- Joins two neighbouring AA cells in series in a toy's battery bay: it meets the plus pip of one and carries the soldered spring for the minus end of the next.
- Datum: midway between the two cells' axes, which are 14.6 mm apart, on the bay's ABS end wall.
- Seat: slots 9.4 mm wide, with lips over their edges. Wall and lips have draft: the room behind the lips grows from 0.3 mm at the top to 0.55 mm at the foot, and the lips' faces stand about 1.35 mm off the wall. Beside the upper spring, the lips of an upright slot are 7.25 mm apart. In two places the piece goes in upright, held at its long edges; in the third it lies across, held at its ends, 24 mm apart.
- Spring: conical wire coil, 5.6 mm inside and 6.8 mm outside at its base.
- A cell's pip stands out 1 mm or more. A cell put in backward must make no contact.
- 3 A for moments.
- 300,000 a year; cells are changed often.

One stamping serves all three places if it can hold by any edge. It is a plate of 24 x 9.4 mm in 0.3 mm spring steel, nickel plated for contact and solder. Barbs 0.2 mm high on all four edges bite into the plastic, whichever way it goes in.

Steel conducts less well than brass, but the path is short: 14.6 mm through 9.4 x 0.3 mm is about 1 milliohm, or 3 mV at 3 A.

A dimple, 3 mm across and 0.35 mm high, is embossed on each cell's axis. With the plate pressed back to the wall, its top lies 1.35 - 0.3 - 0.35 = 0.7 mm behind the lips' faces; with the plate forward against the lips, at least 0.5 mm. A pip of 1 mm reaches it with 0.3 mm to spare, while the flat end of a reversed cell rests on the lips and touches nothing. The other dimple fits inside the spring's base, but is only 3.7 mm wide at its foot. That leaves about 1 mm free all round, so it doesn't centre the spring. The spring's base has only (7.25 - 6.8) / 2 = 0.2 mm to the lips on each side, and one soldered further off catches on them as the piece goes in. A soldering jig must hold the spring within 0.15 mm of the dimple's middle. With dimples at both ends, the spring can be soldered to either.

The part in FreeCAD (millimetres):

```python
"""Bridge contact. Joins the plus of one cell to the spring at the minus of the next."""

import math
import FreeCAD as App
import Part
from FreeCAD import Vector

PIN_DRAFT = 0.6


def post(x, y, z0, z1, d, draft=PIN_DRAFT):
    """A round post of diameter d at z0, which widens toward z1."""
    h = abs(z1 - z0)
    return Part.makeCone(d / 2, d / 2 + h * math.tan(math.radians(draft)), h, Vector(x, y, z0), Vector(0, 0, z1 - z0))


CELL_PITCH = 14.6
CONTACT_L = 24
CONTACT_W = 9.4
CONTACT_T = 0.3
DIMPLE_D = 3
DIMPLE_H = 0.35
BARB_H, BARB_L = 0.2, 1.2  # barbs on the edges bite into the sides of the slots
BRIDGE_DIMPLES = (-CELL_PITCH / 2, CELL_PITCH / 2)


def barb(y):
    return [(CONTACT_W / 2, y - BARB_L / 2), (CONTACT_W / 2 + BARB_H, y), (CONTACT_W / 2, y + BARB_L / 2)]


def bridge_outline():
    """Corners (x, y) or (x, y, radius). It has barbs on all four edges, as it goes in upright or lying."""
    end = CONTACT_L / 2
    tip = [(x, end + out) for x, out in ((3 + BARB_L / 2, 0), (3, BARB_H), (3 - BARB_L / 2, 0))]
    half = [*((x, -y) for x, y in reversed(tip)), (CONTACT_W / 2, -end, 0.6), *barb(-CELL_PITCH / 2), *barb(CELL_PITCH / 2), (CONTACT_W / 2, end, 0.6), *tip]
    return half + [(-x, -y, *radius) for x, y, *radius in half]


def contact_plate(outline):
    points = [Vector(*corner[:2], 0) for corner in outline]
    plate = Part.Face(Part.makePolygon(points + points[:1])).extrude(Vector(0, 0, CONTACT_T))
    for x, y, radius in (corner for corner in outline if len(corner) == 3):
        middle = Vector(x, y, CONTACT_T / 2)
        plate = plate.makeFillet(radius, [e for e in plate.Edges if e.CenterOfMass.distanceToPoint(middle) < 0.001])
    return plate


def dimple(y, z):
    """What is embossed on a cell's axis, above the sheet's face at z."""
    return post(0, y, z + DIMPLE_H, z, DIMPLE_D, 45)


contact = contact_plate(bridge_outline())
contact = contact.multiFuse([dimple(y, CONTACT_T) for y in BRIDGE_DIMPLES]).removeSplitter()
for y in BRIDGE_DIMPLES:
    contact = contact.cut(dimple(y, 0))

result = contact.removeSplitter()
Part.show(result)
```
